A check valve has two cross pins of one design: one is the hinge for its two plates, the other stops them when open. Distances are from the middle of the pin.

- Support: 6.1 mm drilled holes in the body, from 40 to 47 mm on each side, opening into 7 mm holes beyond.
- Ends: screwed plugs at 53 mm on each side. The pin must never keep a plug from seating.
- The hinge pin is pushed in from outside through PTFE sleeves of 6.5 mm bore and spring coils of 8.4 mm bore or more.
- Load: about 110 N at a pump start, shared between points at 26 and 34 mm on each side.
- It sits permanently wet, in water or mild chemicals at up to 80 °C.
- Needed: 6,000 a year.

Nothing here needs a close fit, so the pin is a length of 6 mm bright bar, sawn off and used at its drawn h9 size. I choose 316 because the ends sit in narrow wet holes, where crevice corrosion starts.

At 104.5 mm the pin leaves 1.5 mm in total between the plugs, so both can seat. It still fills the full 7 mm of each supporting hole when it drifts to one end.

Bending is slight: 28 N at each of two points per side gives about 570 N mm, or 32 × 570 / (π × 6³) = 27 MPa. A 1 mm chamfer at both ends leads the pin through the sleeves and coils, and lets it go in either way round.

The model, in CadQuery:

```python
"""Pin."""

import cadquery as cq

PIN_D = 6
PIN_L = 104.5  # ends short of the plugs, so that both can seat
PIN_CHAMFER = 1  # leads the pin through sleeves and coils

result = (
    cq.Workplane("XY")
    .circle(PIN_D / 2)
    .extrude(PIN_L / 2, both=True)
    .faces("<Z or >Z")
    .edges()
    .chamfer(PIN_CHAMFER)
)
```
